The deck closes a robot's base and carries all that stands on it: two pillars with a loaded shelf, a waste box and a canister. Positions are in mm from the centre, x to the rear.

- It rests on four posts with M6 threads at (±193, ±162).
- Pillar feet, M6 from below: (-194.4, ±91.5), (-112.1, ±139), (-25.5, ±189). A push on the robot's top puts 36 N m along each row.
- Cable bushes: 20 mm holes at (-221.2, ±76), 8 mm at (-235.5, ±67.75).
- Waste box: M5 from above at (51, ±110) and (141, ±110).
- Canister cradle: M4 from above at (-154, ±35).
- Cable glands M12 x 1.5 at (-88, 0) and (-5, 100); lamp socket M16 x 1.5 at (-40, 50).
- A seal round the edge has an inside radius of 275.
- A formed ABS cover, 2.5 mm thick, is glued on top of the plate. Its rim, 280 in radius, presses on the seal and closes the base.
- The underside is out of reach once the deck is on.
- 25 a year.

Since nobody can hold a nut under the fitted deck, the screws of waste box and cradle go into threads in the plate itself, and so do glands and lamp socket. That sets the thickness at 5 mm, one diameter of thread for the M5 screws.

The pillars decide the strength. 36 N m over the 195 mm between a row's end screws pulls with 185 N. At the rearmost foot, between posts 386 mm apart, that bends the plate with about 17.5 N m. A 60 mm strip, less the 6.6 mm screw hole (222 mm³), then sees 79 MPa, well under the yield of 6061-T6, and the pillar's own foot stiffens the plate further.

The outline is a plain disc of 268 mm radius, 7 mm inside the seal. It is laser-cut, then drilled and tapped. Posts and pillar feet get 6.6 mm clearance holes.

The model, in FreeCAD:

```python
"""Deck plate."""

import math
import FreeCAD as App
import Part
from FreeCAD import Vector

PLATE_T = 5  # scanner, deck and shelf plates
PLATE_R = 268
CORNER_ANGLES = (40, 140, 220, 320)  # upper posts and deck screws
UPPER_POST_R = 252
GLANDS = ((-88, 0), (-5, 100))  # for the leads of level sensor and hood switches
LAMP_SOCKET_AT = (-40, 50)
PILLAR_AT = (-242, 64)
PILLAR_ANGLE = 30
FOOT_SCREWS = (55, 150, 250)
HARNESS_X = 24
STRIP_LEAD_X = 7.5
LARGE_BUSH, SMALL_BUSH = (20, 17), (8, 5.5)  # hole and bore of the cable bushes in the plates
WASTE_X = 96
TUB_HOLES = (90, 220)
CAN_X = -154
CRADLE_HOLES = 70
CLEAR = {3: 3.4, 4: 4.5, 5: 5.5, 6: 6.6, 8: 9}


def sin(angle):
    return math.sin(math.radians(angle))


def cos(angle):
    return math.cos(math.radians(angle))


def polar(radius, angle):
    return radius * cos(angle), radius * sin(angle)


def grid(dx, dy, x=0, y=0):
    return [(x + i * dx / 2, y + j * dy / 2) for j in (-1, 1) for i in (-1, 1)]


def on_pillars(*xs):
    """Points in plan on the middle planes of the left and the right pillar."""
    return [(PILLAR_AT[0] + x * cos(PILLAR_ANGLE), side * (PILLAR_AT[1] + x * sin(PILLAR_ANGLE))) for side in (-1, 1) for x in xs]


def drilled(points, diameter):
    """Round holes through the plate, as cylinders to cut."""
    return [Part.makeCylinder(diameter / 2, PLATE_T + 2, Vector(x, y, -1)) for x, y in points]


UPPER_POSTS = [polar(UPPER_POST_R, a) for a in CORNER_ANGLES]
TUB_SCREWS = grid(*TUB_HOLES, WASTE_X)
CRADLE_SCREWS = [(CAN_X, s * CRADLE_HOLES / 2) for s in (-1, 1)]
PILLAR_FEET = on_pillars(*FOOT_SCREWS)
HARNESS_WAYS = on_pillars(HARNESS_X)
LEAD_WAYS = on_pillars(STRIP_LEAD_X)

holes = drilled(PILLAR_FEET + UPPER_POSTS, CLEAR[6])
holes += drilled(HARNESS_WAYS, LARGE_BUSH[0])
holes += drilled(LEAD_WAYS, SMALL_BUSH[0])
holes += drilled(TUB_SCREWS, 5)
holes += drilled(CRADLE_SCREWS, 4)
holes += drilled(GLANDS, 12)  # M12 x 1.5
holes += drilled([LAMP_SOCKET_AT], 16)  # M16 x 1.5
plate = Part.makeCylinder(PLATE_R, PLATE_T).cut(holes)

result = plate
Part.show(result)
```
